Robot fingers and thumbs are chains of one repeated link, and this is that link: 1,800 a year.

Datum: its upper pivot, z up, −x the gripping side. The lower pivot is 26 mm below. Both are 2 mm pins, 14 long, along y; one end is knurled to 2.06 over 2.5 mm and bites into one cheek of the fork.
- The link above is a fork with a slot 8.2 wide.
- The link below has a tongue 7.6 wide and 5.5 in radius, and its shoulder lies 7.3 mm below the lower pivot.
- Each joint bends from straight to as much as 90 degrees toward −x and must stop when straight.
- A 0.6 mm steel tendon runs down the finger at x −4.4 and pulls up to 140 N.
- A spring round each pivot opens the joint: 6 coils, 6.9 mm outside, 0.5 mm wire, legs 10 mm long.
- A rubber pad, 10 × 8.5, goes on the gripping side.

Fingers stand 17.5 mm apart. They touch people and hold cups and bag handles.

Each end answers a neighbour: a tongue on top and a fork below. The cradle, slots and long tendon hole cross in three directions, so the link is printed in PA12, many to a build, rather than moulded with slides.

The body is 15 wide, which leaves 2.5 mm between fingers, and 14 thick, with rounded corners. The tongue is 7.6 wide in an 8.2 slot, and its hole is 2.3 mm so that it turns freely. The fork's holes are 2.0 and hold the pin in cheeks of 3.4 mm. The knurl is only 0.06 larger and printed holes scatter by about 0.2, so these must be printed at 1.7 and reamed to 2.0.

A cradle in the tongue holds the spring round the pivot with 0.3 mm of play and keeps it off the tendon. It leaves 1.8 mm of tongue on each side, so 140 N presses on the pin with 140 / (2 × 1.8 × 2) = 19 MPa.

The fork's back is square and ends 7.2 mm below its pivot. The next link's shoulder, at 7.3, meets it there and stops the joint when straight.

The part in CadQuery (millimetres):

```python
"""Phalanx."""

from math import asin, atan2, cos, hypot, pi, sin
import cadquery as cq

PHALANX = 26
FINGER_W = 15
FINGER_T = 14
TONGUE = 7.6
FINGER_PIN = 2
PIN_PLAY = 0.3
JOINT_GAP = 7.3  # from a pivot to the shoulder of the phalanx on it
TENDON_X = -4.4
TENDON_HOLE = 1.6
SPRING_D, SPRING_WIRE, SPRING_LEG, SPRING_SLOT = 6.4, 0.5, 10, 2  # the slot: half its width
CRADLE_PLAY, CRADLE_LIP, TENDON_SLIT = 0.3, 1.5, 0.9  # round the coil; height over the pivot; half the width of the tendon's way through it


def belt(wheels, plane="XY", z=0.0):
    """The outline of a belt laid anticlockwise round (x, y, radius), on a plane with its origin at z; radius 0 is a sharp corner."""
    runs = []
    for (x0, y0, r0), (x1, y1, r1) in zip(wheels, [*wheels[1:], wheels[0]]):
        out = atan2(y1 - y0, x1 - x0) - pi / 2 + asin((r0 - r1) / hypot(x1 - x0, y1 - y0))
        runs.append([(x + r * cos(out), y + r * sin(out)) for x, y, r in ((x0, y0, r0), (x1, y1, r1))])
    outline = cq.Workplane(plane, origin=(0, 0, z)).moveTo(*runs[0][0])
    for (_, b), (c, _) in zip(runs, [*runs[1:], runs[0]]):
        outline = outline.lineTo(*b)
        if hypot(c[0] - b[0], c[1] - b[1]) > 1e-6:
            outline = outline.tangentArcPoint(c, relative=False)
    return outline.close()


def block(x0, x1, half_width, z0, z1):
    return cq.Workplane("XY").box(x1 - x0, 2 * half_width, z1 - z0, centered=(False, True, False)).translate((x0, 0, z0))


def pin(d, z=0.0):
    return cq.Workplane("XZ", origin=(0, 0, z)).circle(d / 2).extrude(FINGER_W, both=True)


def finger_section(z):
    x, y = FINGER_T / 2, FINGER_W / 2
    return belt([(2.5 - x, 2.5 - y, 2.5), (x - 5.5, 5.5 - y, 5.5), (x - 5.5, y - 5.5, 5.5), (2.5 - x, y - 2.5, 2.5)], z=z)


leg = (SPRING_D + SPRING_WIRE) / 2

# The fork for the next phalanx, about its pivot and up to top. Its square back is the stop.
r, top = FINGER_T / 2, PHALANX - JOINT_GAP
outline = belt([(0, 0, r), (r, -r - 0.2, 0), (r, top, 0), (-r, top, 0)], "XZ", -PHALANX).extrude(FINGER_W, both=True)
fork = finger_section(-PHALANX - r - 1).extrude(top + r + 1).intersect(outline)

# The blade
r_blade = r - 1.5
blade = belt([(0, 0, r_blade), (-r_blade, -JOINT_GAP, 0), (r_blade, -JOINT_GAP, 0)], "XZ").extrude(TONGUE / 2, both=True)

# A cradle holds the spring's coil on the pivot and off the tendon; the other link's leg swings over its lip.
room = leg + CRADLE_PLAY
cradle = belt(
    [(0, 0, room), (room, FINGER_T, 0), (-FINGER_T, FINGER_T, 0), (-FINGER_T, CRADLE_LIP, 0), (-room, CRADLE_LIP, 0)], "XZ"
).extrude(SPRING_SLOT, both=True)

tendon = cq.Workplane("XY").center(TENDON_X, 0).circle(TENDON_HOLE / 2).extrude(-PHALANX)

phalanx = (
    fork.union(blade)
    .cut(block(-FINGER_T, r - 1.2, TONGUE / 2 + 0.3, -PHALANX - FINGER_T, -PHALANX + 6))
    .cut(block(-1, leg, SPRING_SLOT, -PHALANX, -PHALANX + SPRING_LEG + 0.5))
    .cut(pin(FINGER_PIN, -PHALANX))
    .cut(cradle)
    .cut(block(-FINGER_T, TENDON_X + 1, TENDON_SLIT, -JOINT_GAP, FINGER_T))
    .cut(block(0, leg, SPRING_SLOT, -SPRING_LEG - 0.5, 0))
    .cut(pin(FINGER_PIN + PIN_PLAY))
    .cut(tendon)
)

result = phalanx
```
